A pair of these upright plates holds a small camera in the nose of a quadcopter, one on each side. Heights start at the floor plate's upper face, and x at the frame's centre, with the nose negative. Floor and roof are 2 mm thick and 30 apart, held by standoffs. They have round-ended slots, 7 × 1.7 mm, at x = −57.5 in both and at x = −41 in the roof only. Standoffs leave room from x = −64 to −32.5.

The camera is screwed from the side with M2 screws. A full-size one pivots at x = −48.5, height 15, and smaller ones up to 17; it must tilt 40 degrees and lock. The load is only the camera's weight, vibration and knocks. No screws are to be spent on holding the plate itself. With two in each craft, 10,000 are needed a year, light and cheap.

With no screws allowed, the plate has to be held by its own edges. Two tabs above and one below, 6.2 mm wide, push into the slots, whose round ends take 6.1 at this thickness. The shoulders are 30.1 mm apart in a 30 mm gap, so floor and roof spring apart slightly and clamp the plate. Round reliefs of 1.7 mm at the tab roots keep the cutter's corner radius from holding the shoulders off.

Phenolic laminate 1.5 mm thick is light, fits the slots with 0.2 mm to spare, and is routed without tooling.

A short upright slot, 2.2 wide, puts the pivot anywhere from mid-height to 17 mm. Three curved slots take a second M2 screw to lock the tilt; the front one is centred on the low pivot, for the full-size camera. All cuts go straight through, so one piece serves both sides.

The part in FreeCAD (millimetres):

```python
"""Camera plate, drawn lying flat: x as in the frame, y the height above the floor plate, z the thickness."""

import math

import FreeCAD as App
import Part
from FreeCAD import Vector

M2_CLEAR = 2.2
STANDOFF_L = 30
CAMERA_T = 1.5
CAMERA_NIP = 0.1  # the shoulders spring the top and bottom plates apart by this, which clamps them
CAMERA_H = STANDOFF_L + CAMERA_NIP
CAMERA_FRONT, CAMERA_BACK, CAMERA_HEEL = -62.5, -34.5, -49
CAMERA_OUTLINE = [(CAMERA_FRONT, 0, 0), (CAMERA_HEEL, 0, 3), (-37.5, 9, 14), (CAMERA_BACK, CAMERA_H, 1), (CAMERA_FRONT, CAMERA_H, 0)]
CAMERA_X = -48.5
LOW_PIVOT = Vector(CAMERA_X, CAMERA_H / 2, 0)  # foot of the pivot slot, in the middle of the bay: a full-size camera tilts here
HIGH_PIVOT = Vector(CAMERA_X, 17, 0)  # its head, for smaller cameras
CAMERA_LOCK = (4.2, 50)  # second M2 hole: radius and angle about the high pivot
CAMERA_ARCS = [(LOW_PIVOT, 8.4, 180, 78, 2.6), (HIGH_PIVOT, 5.2, 105, 160, M2_CLEAR), (HIGH_PIVOT, 9, -58, 88, M2_CLEAR)]  # tilt slots: centre, radius, start, sweep, width
TAB_XS = (-57.5, -41)  # both above; the first also below
TAB_W = 6.2  # a push fit: its four edges wedge into the slot's round ends, which take 6.1
TAB_H = 1.9
TAB_R = 0.5  # lead-in
TAB_RELIEF = 1.7  # at each tab's root, so that the cutter's radius doesn't hold the shoulder off


def polar(radius, angle):
    return Vector(radius * math.cos(math.radians(angle)), radius * math.sin(math.radians(angle)), 0)


def line(start, end):
    return Part.LineSegment(start, end).toShape()


def arc(start, middle, end):
    return Part.Arc(start, middle, end).toShape()


def extruded(edges):
    return Part.Face(Part.Wire(edges)).extrude(Vector(0, 0, CAMERA_T))


def outline(corners):
    """A plate through the corners, each rounded by its radius."""
    points = [Vector(x, y, 0) for x, y, _ in corners]
    bends = []
    for i, (_, _, radius) in enumerate(corners):
        point = points[i]
        back = (points[i - 1] - point).normalize()
        ahead = (points[(i + 1) % len(points)] - point).normalize()
        half = back.getAngle(ahead) / 2
        setback = radius / math.tan(half)
        middle = point + (back + ahead).normalize() * (radius / math.sin(half) - radius)
        bends.append((point + back * setback, middle, point + ahead * setback))
    edges = []
    for i, (start, middle, end) in enumerate(bends):
        edges.append(line(bends[i - 1][2], start))
        if corners[i][2]:
            edges.append(arc(start, middle, end))
    return extruded(edges)


def slot(start, end, width):
    """A straight slot between the centres of its round ends."""
    along = (end - start).normalize() * (width / 2)
    side = Vector(-along.y, along.x, 0)
    return extruded([
        arc(end - side, end + along, end + side),
        line(end + side, start + side),
        arc(start + side, start - along, start - side),
        line(start - side, end - side),
    ])


def arc_slot(centre, radius, start, sweep, width):
    """A slot with round ends along an arc."""
    end, middle = start + sweep, start + sweep / 2
    inner, outer = radius - width / 2, radius + width / 2
    return extruded([
        arc(centre + polar(outer, start), centre + polar(outer, middle), centre + polar(outer, end)),
        arc(centre + polar(outer, end), centre + polar(radius, end) + polar(width / 2, end + 90), centre + polar(inner, end)),
        arc(centre + polar(inner, end), centre + polar(inner, middle), centre + polar(inner, start)),
        arc(centre + polar(inner, start), centre + polar(radius, start) + polar(width / 2, start - 90), centre + polar(outer, start)),
    ])


tabs = [(x, CAMERA_H, TAB_H) for x in TAB_XS] + [(TAB_XS[0], 0, -TAB_H)]
tab_plates = []
reliefs = []
for x, y, height in tabs:
    tab_plates.append(outline([
        (x - TAB_W / 2, y, 0),
        (x + TAB_W / 2, y, 0),
        (x + TAB_W / 2, y + height, TAB_R),
        (x - TAB_W / 2, y + height, TAB_R),
    ]))
    front = Vector(x - (TAB_W + TAB_RELIEF) / 2, y, 0)
    back = Vector(x + (TAB_W + TAB_RELIEF) / 2, y, 0)
    reliefs.append(Part.makeCylinder(TAB_RELIEF / 2, CAMERA_T, back))
    if x == TAB_XS[0]:
        # The front reliefs run out at the edge
        reliefs.append(slot(Vector(CAMERA_FRONT - TAB_RELIEF, y, 0), front, TAB_RELIEF))
    else:
        reliefs.append(Part.makeCylinder(TAB_RELIEF / 2, CAMERA_T, front))

plate = outline(CAMERA_OUTLINE).cut(reliefs)
plate = plate.fuse(tab_plates).removeSplitter()

holes = [arc_slot(*camera_arc) for camera_arc in CAMERA_ARCS]
holes.append(slot(LOW_PIVOT, HIGH_PIVOT, M2_CLEAR))
holes.append(Part.makeCylinder(M2_CLEAR / 2, CAMERA_T, HIGH_PIVOT + polar(*CAMERA_LOCK)))

result = plate.cut(holes)
Part.show(result)
```
